- Keeps rock and mud from a loader's front left wheel off the machine behind and above it.
- Datum: wheel axis; y forward, z up; x outward from the frame's side plate, to which the guard is fixed.
- Tyre: radius 1,025 mm, from x = 34 to 916. It doesn't steer or rock against the frame. Keep at least 80 mm clear for mud.
- Cover from just behind the top of the wheel down to 365 mm below the axis at the rear.
- A cylinder boss, 250 mm across, stands 26 mm out of the side plate at y = −1,240, z = 395.
- A rubber flap hangs at the lower rear on M10 bolts at (x, z) = (85, −305), (325, −305), (545, −195), (745, −75).
- A rubber lip at the front top edge has five M10 bolts at y = −130, evenly spaced from x = 95 to 735.
- A stiffener, a separate channel of 120 × 50 mm, is welded across the guard's back from x = 45 to 725.
- 60 a year.

A rolled arc would follow the tyre best, but a press brake makes nearly the same cover from one flat blank with four bends. At this volume that needs no special tool.

I use 12 mm S355, stiff enough to stand out 835 mm from the side plate with a stiffener on its back, and bend it to an inside radius of 24 mm. The five flats stay between about 90 and 230 mm from the tyre, closest at the front edge and furthest at the foot.

The boss reaches about 3 mm into the plate's line. Rather than move the whole guard, I cut a notch at the inner edge, 35 mm deep and 110 mm long. The boss stands out only 26 mm, so it clears.

The holes for flap and lip are 11 mm, clear for M10, so the rubber can be changed with through bolts. The lower outer corner is cut off at a slant.

The model, in FreeCAD:

```python
"""Left wheel guard, drawn in its place on the loader: origin on the floor under the hitch, x to the right, y forward, z up.
The brief's datum lies at x = -635, y = 1890, z = 1025, and its outward x runs toward -x here."""

import FreeCAD as App
import Part
from FreeCAD import Vector
from math import atan2, cos, degrees, radians, sin, tan

FENDER_T = 12
SIDE_X = 635
GUARD_LINE = [(1800, 2150), (1560, 2150), (1000, 1850), (790, 1480), (680, 1020), (680, 660)]
FRONT_GUARD_X, FLAP_BOLTS = 1470, [(720, 720), (960, 720), (1180, 830), (1380, 950)]
GUARD_LIP_BOLTS = [(x, 1760) for x in range(730, 1400, 160)]
CLEARANCE = {8: 9, 10: 11, 12: 13.5, 16: 17.5, 20: 22, 24: 25}


def toward(point, length, angle):
    return (point[0] + length * cos(radians(angle)), point[1] + length * sin(radians(angle)))


def heading(a, b):
    return degrees(atan2(b[1] - a[1], b[0] - a[0]))


def contour(corners):
    """A closed wire through corners (point, radius); radius 0 leaves the corner sharp."""
    bends = []
    for i, (point, radius) in enumerate(corners):
        if not radius:
            bends.append((point, point, point))
            continue
        back = (corners[i - 1][0] - point).normalize()
        ahead = (corners[(i + 1) % len(corners)][0] - point).normalize()
        half = back.getAngle(ahead) / 2
        start = point + back * (radius / tan(half))
        middle = point + (back + ahead).normalize() * (radius / sin(half) - radius)
        end = point + ahead * (radius / tan(half))
        bends.append((start, middle, end))
    edges = []
    for i, (start, middle, end) in enumerate(bends):
        edges.append(Part.LineSegment(bends[i - 1][2], start).toShape())
        if corners[i][1]:
            edges.append(Part.Arc(start, middle, end).toShape())
    return Part.Wire(edges)


def beside(points, distance):
    """The line that runs at a distance to the left of another."""
    result = []
    for i, p in enumerate(points):
        before = heading(points[i - 1], p) if i else heading(p, points[1])
        after = heading(p, points[i + 1]) if i < len(points) - 1 else before
        turn = (after - before + 180) % 360 - 180
        result.append(toward(p, distance / cos(radians(turn / 2)), before + turn / 2 + 90))
    return result


def bent_line(points, radius):
    """One face of the bent plate, with its radii."""
    last = len(points) - 1
    return [(Vector(side * SIDE_X, y, z), radius if 0 < i < last else 0) for i, (y, z) in enumerate(points)]


side = -1
depth = 2 * FENDER_T

# bent plate, inside radius 2 * FENDER_T
outer = bent_line(GUARD_LINE, 3 * FENDER_T)
inner = bent_line(beside(GUARD_LINE, FENDER_T), 2 * FENDER_T)
section = Part.Face(contour(outer + inner[::-1]))
guard = section.extrude(Vector(side * (FRONT_GUARD_X - SIDE_X), 0, 0))

# sloping lower corner
foot_y, foot_z = GUARD_LINE[-1]
corner = [Vector(side * x, foot_y - depth, z) for x, z in ((FRONT_GUARD_X, 950), (1030, foot_z), (FRONT_GUARD_X, foot_z))]
tools = [Part.Face(Part.makePolygon(corner + corner[:1])).extrude(Vector(0, 2 * depth, 0))]

# flap and lip bolts
for x, z in FLAP_BOLTS:
    tools.append(Part.makeCylinder(CLEARANCE[10] / 2, 2 * depth, Vector(side * x, foot_y - depth, z), Vector(0, 1, 0)))
for x, y in GUARD_LIP_BOLTS:
    tools.append(Part.makeCylinder(CLEARANCE[10] / 2, 2 * depth, Vector(side * x, y, GUARD_LINE[0][1] - depth), Vector(0, 0, 1)))

# clears the lift cylinder's boss
top, bottom = [Vector(side * SIDE_X, y, z) for y, z in GUARD_LINE[3:5]]
spot = top + (bottom - top) * 0.2
across, up = Vector(1, 0, 0), (top - bottom).normalize()
normal = across.cross(up)
notch = [(spot + across * u + up * v - normal * depth, 8) for u, v in ((-35, -55), (35, -55), (35, 55), (-35, 55))]
tools.append(Part.Face(contour(notch)).extrude(normal * (2 * depth)))

for tool in tools:
    guard = guard.cut(tool)

result = guard
Part.show(result)
```
